Front housing of an electronic pipette, closing over its circuit board. Distances run down from the top end; heights are from the board's front face.

1. Shows a 32 x 20 display centred at 15, its glass at height 4.3, through a clear pane 31.8 x 17.8 x 1 glued inside the face.
2. Passes four 12.2 x 5 rubber keys, 10 either side at 31.2 and 39.6. Their common rim, 6.25 high, needs 0.3 to 0.4 squeeze.
3. Carries two thumb levers on pads 8 x 4 x 1.4, centred 5 either side at 76.5. Their free ends, at 49.7 and height 6.1, must stop after 0.75.
4. Takes 2.2 mm screws through the board, 14.9 either side at 46.6 and 14.5 either side at 65.5.
5. Admits 2 mm charging pins from below, 16.9 either side at height 0.6, and steadies a 5.5 mm jack nose at the top, 4.8 behind the datum face.
6. Surrounds an ejector button 18.2 wide, at heights 8.9 to 20.8.
7. Wiped with ethanol. 10,000 a year.
8. Meets the handle and the battery door on a seam 4.6 behind the datum face, where the head is 40 wide. At 84.5 the seam turns forward round the ejector button.

So many openings in one face call for a moulding; PC-ABS gives a tough shell that takes screws and welds. The face is about 2 mm thick and its inside lies 5.9 mm above the board, which squeezes the keys' rim by 0.35 mm. The keys have 0.25 mm of play all round.

The levers need a notch across the whole face, and only the low side walls join the two halves there. The four screw bosses therefore stand on both sides of the notch and tie each half to the board. Their pilots are 1.85 mm for the 2.2 mm screws.

A ledge under the levers' free ends stops them after 0.75 mm, so a hard press does not go into the switches. Small pegs locate the lever pads for welding.

The pin slots are 2.4 x 3.4 mm and widen outward, so side pins in the mould can form them. The window's edge is bevelled, and the cover holds half of the jack's 5.8 mm hole.

The part in build123d (millimetres):

```python
"""Front cover.

y runs up the pipette, with the top end at 291; z runs forward, with the board's front face at 3.6.
In the docstrings below, height means y.
"""

import functools
import math
from build123d import *

WALL = 1.7
DRAFT = 1.5
SEAM = -1
FOOT, NOSE, NECK, DOOR, TOP = 130, 201, 212, 232.5, 291
FACE, CEILING, TOP_R, TOP_CORNER, EDGE_R = 11.5, 9.5, 95, 4, 1
GRIP_ROWS = [(FOOT, 12.3, 11.5, 24.3, 11, 4.5, -12.2, 0.56), (165, 13.3, 11.5, 27, 12, 5, -14.3, 0.55), (NOSE, 13.8, 11.5, 28.4, 12.5, 5.5, -15.6, 0.55)]
NOSE_ROWS = [GRIP_ROWS[-1], (206.5, 13.85, 11.7, 27, 12.5, 5.5, -15.75, 0.55), (NECK, 13.9, 12, 24.4, 12.5, 5.5, -15.9, 0.55)]
NECK_ROW = (13.9, 12, FACE, 320, 0, -15.9, 0.55)
HEAD_ROW = (20, DRAFT, FACE, 320, 0, -18.2, 0.72)
SHOULDER = [(NECK, 0), (213.5, 0), (215, 0.03), (216.4, 0.15), (217.2, 0.36), (217.6, 0.6), (218.4, 0.82), (219.9, 0.96), (221.6, 1), (223.2, 1)]  # y, share of the way from neck to head
BACK = [(228, -18.3, 0.72), (DOOR, -18.4, 0.72), (238, -17.6, 0.73), (244, -16, 0.74), (251, -14.5, 0.74), (260, -13.8, 0.74), (270, -13.5, 0.74), (281, -13.3, 0.73), (287, -13.2, 0.725), (293, -13.1, 0.72)]  # y, rear, fullness
SWEEP_Y, SWEEP_ANGLE, SWEEP_R, NOSE_ANGLE, RIM_R = 206.5, 13.5, 6, 21, 1.3  # the seam turns forward round the nose
WINDOW_W, WINDOW_H, WINDOW_Y, WINDOW_BEVEL = 29, 15, 276, 15
KEY_W = 12.2
KEY_H = 5
KEY_END = 3.6
KEY_PLAY = 0.25
KEY_X, KEY_YS = 10, (259.8, 251.4)
KEYS = [(s * KEY_X, y) for s in (-1, 1) for y in KEY_YS]
TRIGGER_FROM = 228.4
TRIGGER_TO = 241.8
TRIGGER_NOTCH = 7.6
TRIGGER_DROP = 0.75  # to its ledge: the switch is then 0.2 past its click and 0.3 short of solid
LEAF_X = 5
LEAF_Z = 8.1
LEAF_ROOT = 216.5
ANCHOR_L = 4
PEG_D = 1.5
TRIGGER_UNDER = CEILING + 0.2
PEGS = [(LEAF_X + s * 2, LEAF_ROOT - ANCHOR_L / 2) for s in (-1, 1)]
SOCKET_X, SOCKET_Z, SOCKET_W, SOCKET_H = 16.9, 4.2, 2.4, 3.4
BOARD_TOP = 3.6
BOARD_T = 1.2
BOARD_BACK = BOARD_TOP - BOARD_T
JACK_AXIS = 3.6
JACK_NOSE_D = 5.5
JACK_HOLE = JACK_NOSE_D + 0.3  # the housing holds its nose against a side pull on the plug
CONTACT_T = 0.4
CONTACT_Y = 222.2
PILOT_D = 1.85
BOSS_D = 4.6
SCREW_Y, SCREW_X, PILOT_END = 225.5, 14.5, CEILING + 0.4
LOWER_SCREWS = [(s * SCREW_X, SCREW_Y) for s in (-1, 1)]
UPPER_SCREWS = [(s * 14.9, 244.4) for s in (-1, 1)]
PROPS = [(s * 13.5, 272) for s in (-1, 1)]
SIDE = Plane((0, 0, 0), x_dir=(0, 1, 0), z_dir=(1, 0, 0))  # sketches of (y, z)


def across(y):
    """The plane of (x, z) at height y; it looks toward the tip."""
    return Plane.XZ.offset(-y)


def block(x0, x1, y0, y1, z0, z1):
    return Solid.make_box(x1 - x0, y1 - y0, z1 - z0, Plane((x0, y0, z0)))


def posts(places, d, z0, z1, taper=0.0):
    """Round posts or holes from z0, where they are d across, to z1."""
    with BuildPart() as part:
        with BuildSketch(Plane.XY.offset(z0)):
            with Locations(*places):
                Circle(d / 2)
        extrude(amount=abs(z1 - z0), dir=(0, 0, z1 - z0), taper=taper)
    return part.part


def section(y, side, lean, front, crown, corner, rear, full, wall=0.0):
    """The housing's outline at one height: a full back, leaning sides and a crowned front."""
    side, front, crown, rear, corner = side - wall, front - wall, crown - wall, rear + wall, corner and corner - wall
    foot, centre, up = Vector(side, SEAM), Vector(0, front - crown), Vector(0, 1).rotate(Axis.Z, lean)
    start = foot - up.rotate(Axis.Z, -90) * corner - centre
    run = math.sqrt(start.dot(up) ** 2 - start.dot(start) + (crown - corner) ** 2) - start.dot(up)
    edge = centre + (start + up * run) * (crown / (crown - corner))
    with BuildSketch(across(y)) as sketch:
        with BuildLine():
            Bezier((0, rear), (side * full, rear), foot - up * full * (SEAM - rear), foot)
            Line(foot, foot + up * run)
            if corner:
                TangentArc(foot + up * run, edge, tangent=up)
            mirror(about=Plane.YZ)
            ThreePointArc(edge, (0, front), (-edge.X, edge.Y))
        make_face()
    return sketch.sketch


def above_nose():
    """What the sloping rim round the ejector button takes off the grip."""
    heel = Vector(NECK, FACE)
    with BuildPart() as room:
        with BuildSketch(SIDE):
            Polygon(heel, (NECK + 1, FACE + 0.5), (NECK + 1, 50), heel + Vector(0, 40).rotate(Axis.Z, NOSE_ANGLE), align=None)
        extrude(amount=50, both=True)
    return room.part


def nose(wall):
    with BuildPart() as part:
        loft([section(*row, wall) for row in NOSE_ROWS])
        if not wall:
            add(above_nose(), mode=Mode.SUBTRACT)
            fillet([e for e in part.faces().filter_by(GeomType.PLANE).sort_by(Axis.Y)[1].edges() if e.center().Z > FACE + 1], RIM_R)
    return part.part


@functools.cache
def housing(wall=0.0):
    """Grip, shoulders and head as one solid; with a wall, the room inside it."""
    shoulder = [(y + wall * min((y - NECK) / 4, 1), *(a + (b - a) * share for a, b in zip(NECK_ROW, HEAD_ROW))) for y, share in SHOULDER]
    head = [(y, *HEAD_ROW[:5], rear, full) for y, rear, full in BACK]
    with BuildPart() as body:
        loft([section(*row[:3], FACE + wall / 2, *row[4:], wall) for row in shoulder + head], ruled=wall > 0)
        with Locations((0, TOP - TOP_R, SEAM)):
            Sphere(TOP_R - wall, mode=Mode.INTERSECT)
        fillet([e for e in body.faces().sort_by(Axis.Y)[-1].edges() if e.center().Z < CEILING], TOP_CORNER - wall)
        if wall:
            add(block(-30, 30, NECK, TOP, FACE + (CEILING - FACE) * wall / WALL, 30), mode=Mode.SUBTRACT)
        else:
            fillet([e for e in body.edges() if e.bounding_box().min.Z > FACE - 1 and (e.bounding_box().size.Y > 0.01 or e.center().Y > WINDOW_Y)], EDGE_R)
        add(nose(wall))
        loft([section(y - wall * (y == FOOT), *row, wall) for y, *row in GRIP_ROWS])
    return body.part


@functools.cache
def shell():
    return housing() - housing(WALL)


def before_seam(lower=0.0):
    """All that lies on the front cover's side of the seam."""
    knee = Vector(SWEEP_Y - lower, SEAM)
    nose = knee + Vector(0, 50).rotate(Axis.Z, SWEEP_ANGLE)
    with BuildPart() as room:
        with BuildSketch(SIDE) as sketch:
            Polygon(nose, knee, (TOP + 40, knee.Y), (TOP + 40, nose.Y), align=None)
            fillet(sketch.vertices().sort_by_distance(knee)[0], SWEEP_R)
        extrude(amount=50, both=True)
    return room.part


def key_outline(more=0.0):
    with BuildSketch() as outline:
        with BuildLine():
            for s in (-1, 1):
                ThreePointArc((-KEY_W / 2 - more, s * (KEY_END / 2 + more)), (0, s * (KEY_H / 2 + more)), (KEY_W / 2 + more, s * (KEY_END / 2 + more)))
                Line((s * (KEY_W / 2 + more), -KEY_END / 2 - more), (s * (KEY_W / 2 + more), KEY_END / 2 + more))
        make_face()
        fillet(outline.vertices(), 1 + more)
    return outline.sketch


def jack_hole():
    return Solid.make_cylinder(JACK_HOLE / 2, 6, across(TOP + 1).shift_origin((0, TOP + 1, BOARD_BACK - JACK_AXIS)))


def socket_holes():
    with BuildPart() as holes:
        with BuildSketch(across(CONTACT_Y - CONTACT_T)):
            with Locations((-SOCKET_X, SOCKET_Z), (SOCKET_X, SOCKET_Z)):
                SlotOverall(SOCKET_H, SOCKET_W, rotation=90)
        extrude(amount=8, taper=-0.75)
    return holes.part


@functools.cache
def make_front_cover():
    with BuildPart() as cover:
        add(shell())
        add(before_seam(), mode=Mode.INTERSECT)
        with BuildSketch(Plane.XY.offset(CEILING)):
            with Locations((0, WINDOW_Y)):
                RectangleRounded(WINDOW_W, WINDOW_H, 0.4)
        extrude(amount=3, taper=-WINDOW_BEVEL, mode=Mode.SUBTRACT)
        with BuildSketch(Plane.XY.offset(CEILING)):
            with Locations(*KEYS):
                add(key_outline(KEY_PLAY))
        extrude(amount=3, mode=Mode.SUBTRACT)
        add(block(-30, 30, TRIGGER_FROM, TRIGGER_TO, TRIGGER_NOTCH, 30), mode=Mode.SUBTRACT)
        add(block(-12, 12, TRIGGER_TO, TRIGGER_TO + 1.2, TRIGGER_NOTCH, CEILING))  # a ledge stops the triggers' free ends
        add(block(-12, 12, TRIGGER_TO - 1.5, TRIGGER_TO, TRIGGER_NOTCH, TRIGGER_UNDER - TRIGGER_DROP))
        add(posts(LOWER_SCREWS + UPPER_SCREWS, BOSS_D + 0.1, CEILING, BOARD_TOP, taper=0.75))
        add(posts(LOWER_SCREWS + UPPER_SCREWS, PILOT_D, BOARD_TOP, PILOT_END, taper=0.6), mode=Mode.SUBTRACT)
        add(posts([(s * x, y) for s in (-1, 1) for x, y in PEGS], PEG_D, CEILING, LEAF_Z))  # locate the triggers
        add([block(s * 17.6 - 1.2, s * 17.6 + 1.2, PROPS[0][1] - 0.5, PROPS[0][1] + 0.5, BOARD_TOP, CEILING) for s in (-1, 1)])  # bear on the board
        add(socket_holes(), mode=Mode.SUBTRACT)
        add(jack_hole(), mode=Mode.SUBTRACT)
    return cover.part


result = make_front_cover()
```
